- Body panel for the corner of a driverless vehicle; 40 a year. It comes off for service.
- Datum: the vehicle's middle, with z from the floor.
- Chassis: a lower plate with its underside at z = 155 and a top frame with its upper face at z = 401, both with their edge at y = 334.
- The top frame has M4 threads at x = 555, 605 and 726, y = 316. Lids 2 mm thick lie over the panel there and share the screws.
- The next side panel ends at x = 445. The curved end panel begins at (825, 300), and a sloping end lid falls from x = 740 to z = 388 at the corner.
- It carries a 22 mm stop button on the side, and a 22 mm lamp that shows from the front and the side.
- Light knocks, dust.

The panel needs a stiff face and few screws. I cut it from 2 mm S235 and fold it, with flanges 34 mm deep at top and bottom.

The lower flange hooks under the chassis plate with 2 mm of play. The upper one lies on the top frame, under the lids. So three M4 screws, which the lids need anyway, hold the panel, and it comes off once they are out. The play is that large because over this height the folded panel may be 0.5 mm out and the welded chassis 1 mm. With only 0.3 mm, a panel could be 1.2 mm too tight to go on; with 2 mm, at least 0.5 mm is left. It makes the panel 252 mm high.

The side face lies at y = 340 and starts at x = 449, which leaves a 4 mm seam. At x = 790 it bends by 49 degrees to meet the end panel at (825, 300). That slanting facet is where the lamp sits, visible from both directions. The flanges stop at x = 740, since they can't follow the bend, and the top edge drops from there to z = 386 under the sloping lid.

Both fittings get 22.3 mm holes, the button's at x = 525, z = 316.

The part in OpenSCAD (millimetres):

```openscad
// Left corner panel.

$fn = 96;
eps = 0.01;

HOOK_PLAY = 2;  // lower flange under the chassis plate; panel and chassis may be 1.5 out together
CLEAR_4 = 4.5;  // ISO 273 medium
STOP_HOLE = 22.3;
SUPPORT_X = 580;
CASTOR_H = 155;
SKIN = 2;
HALF_W = 340;
SIDE_END = 790;
CORNER = [825, 300];
NOSE_X = 860;
SEAM_X = 447;
SEAM = 4;
SLOPE_X = 740;
VEHICLE_H = 405;
WAIST_Z = CASTOR_H;
FLANGE = 34;
FACET_TOP = 386;
LID_SCREW_Y = 316;
DECK_SCREW_X = [-25, 25];
END_LID_SCREW = [726, 316];
BUTTON_X = 525;
FITTING_Z = 316;
LAMP_Z = 335;

DECK_SCREWS = [for (dx = DECK_SCREW_X) [SUPPORT_X + dx, LID_SCREW_Y]];
SIDE_TOP = VEHICLE_H - SKIN;
SIDE_BOTTOM = WAIST_Z - SKIN - HOOK_PLAY;
SIDE_PLAN = [[SEAM_X + SEAM / 2, HALF_W], [SIDE_END, HALF_W], CORNER];

top = SIDE_TOP - 2 * SKIN;
bottom = SIDE_BOTTOM + 2 * SKIN;

function way(a, b) = (b - a) / norm(b - a);
function left(v) = [-v.y, v.x];

// One bend of a sheet, at a depth below its outer face; the inside radius is t.
function bend(p, a, b, side, t, depth) =
    let (
        turn = acos(a * b),
        heading = atan2(a.y, a.x),
        r = 2 * t,
        centre = p - a * r * tan(turn / 2) + left(a) * side * r,
        steps = $fn / 4
    )
    [for (i = [0 : steps])
        let (h = heading + side * turn * i / steps)
        centre - side * (r - depth) * [-sin(h), cos(h)]];

function skin(points, side, t, depth) =
    let (
        last = len(points) - 1,
        first_way = way(points[0], points[1]),
        last_way = way(points[last - 1], points[last])
    )
    [
        points[0] + left(first_way) * side * depth,
        for (k = [1 : last - 1])
            each bend(points[k], way(points[k - 1], points[k]), way(points[k], points[k + 1]), side, t, depth),
        points[last] + left(last_way) * side * depth
    ];

// The section of a bent sheet. The outer face follows the points, the metal lies to their left (side 1) or right (side -1).
module folded(points, side, t) {
    inner = skin(points, side, t, t);
    polygon(concat(
        skin(points, side, t, 0),
        [for (i = [len(inner) - 1 : -1 : 0]) inner[i]]
    ));
}

// The flanges lie over the top frame and hook under the lower chassis plate.
module side_channel() {
    translate([SIDE_PLAN[0].x, 0, 0])
        rotate([90, 0, 90])
            linear_extrude(SLOPE_X - SIDE_PLAN[0].x)
                folded([
                    [HALF_W - FLANGE, SIDE_BOTTOM],
                    [HALF_W, SIDE_BOTTOM],
                    [HALF_W, SIDE_TOP],
                    [HALF_W - FLANGE, SIDE_TOP]
                ], 1, SKIN);
}

module side_and_facet() {
    intersection() {
        linear_extrude(SIDE_TOP)
            folded(SIDE_PLAN, -1, SKIN);
        translate([0, HALF_W + eps, 0])
            rotate([90, 0, 0])
                linear_extrude(HALF_W + eps)
                    polygon([
                        [0, bottom],
                        [NOSE_X, bottom],
                        [NOSE_X, FACET_TOP],
                        [SIDE_END - 5, FACET_TOP],
                        [SLOPE_X, top],
                        [0, top]
                    ]);
    }
}

// Centred on the outer face of the sheet.
module hole(d) {
    cylinder(d = d, h = 2 * (SKIN + eps), center = true);
}

difference() {
    union() {
        side_and_facet();
        side_channel();
    }

    translate([BUTTON_X, HALF_W, FITTING_Z])
        rotate([90, 0, 0])
            hole(STOP_HOLE);

    translate([(SIDE_END + CORNER.x) / 2, (HALF_W + CORNER.y) / 2, LAMP_Z])
        rotate([0, 90, atan2(CORNER.x - SIDE_END, HALF_W - CORNER.y)])
            hole(STOP_HOLE);

    for (p = concat(DECK_SCREWS, [END_LID_SCREW]))
        translate([p.x, p.y, SIDE_TOP])
            hole(CLEAR_4);
}
```
